A camera gimbal on a drone stands on four soft dampers, and this part is the fixed platform under them.

- Datum: the gimbal's vertical axis, x fore and aft, y across.
- Four pillars come down to its upper face at x = ±11.5, y = ±29. An M3 bolt enters each from below.
- Silicone dampers, 14 mm balls, stand at x = ±27.5, y = ±18. Each has a neck 6.5 mm across and 2 mm long, to be pulled through and held by a 9.4 mm head beneath.
- The gimbal's round housing, 37 mm across, passes down through the middle and can sway 1.5 mm any way.
- The gimbal weighs about 0.42 kg; a hard landing multiplies that by three.
- Outdoor use, 200 a year.

The damper's neck is 2 mm long, which settles the thickness: a flat 2 mm plate of 6061, laser-cut and anodised.

The centre hole is 41 mm. That leaves 2 mm round the housing, so the full 1.5 mm of sway never brings the two into contact and vibration can't bypass the dampers.

The damper holes match the 6.5 mm necks, and the bolt holes are 3.4 mm. The outline, 68 x 71 mm, follows these eight holes with its corners cut off between damper and pillar, where metal would carry nothing.

At 3 g each damper presses with 0.42 x 9.81 x 3 / 4 = 3.1 N, and the nearest pillar is 19 mm away. That is 60 N mm on a strip about 12 mm wide, or some 8 MPa, so the plate needs no ribs or folded edges.

The model, in CadQuery:

```python
"""Lower damper plate."""

import cadquery as cq

M3_CLEAR = 3.4
BRACKET_Y = 26
BRACKET_T = 6
PILLAR_X = 11.5
PILLAR_Y = BRACKET_Y + BRACKET_T / 2
PLATE_T = 2
DAMPER_X = 27.5
DAMPER_Y = 18
DAMPER_NECK = 6.5
YAW_D = 37

damper_corner = (DAMPER_X + 6.5, DAMPER_Y + 6)
pillar_corner = (PILLAR_X + 5, PILLAR_Y + 6.5)

plate = (
    cq.Workplane("XY")
    .polyline([
        (damper_corner[0], damper_corner[1]),
        (pillar_corner[0], pillar_corner[1]),
        (-pillar_corner[0], pillar_corner[1]),
        (-damper_corner[0], damper_corner[1]),
        (-damper_corner[0], -damper_corner[1]),
        (-pillar_corner[0], -pillar_corner[1]),
        (pillar_corner[0], -pillar_corner[1]),
        (damper_corner[0], -damper_corner[1]),
    ])
    .close()
    .extrude(PLATE_T)
    .edges("|Z and (>X or <X)").fillet(6)
    .edges("|Z and (>Y or <Y)").fillet(5)
    .faces(">Z").workplane(origin=(0, 0, 0))
    .rarray(2 * DAMPER_X, 2 * DAMPER_Y, 2, 2)
    .hole(DAMPER_NECK)
    .faces(">Z").workplane(origin=(0, 0, 0))
    .rarray(2 * PILLAR_X, 2 * PILLAR_Y, 2, 2)
    .hole(M3_CLEAR)
    .faces(">Z").workplane(origin=(0, 0, 0))
    .hole(YAW_D + 4)
)

result = plate
```
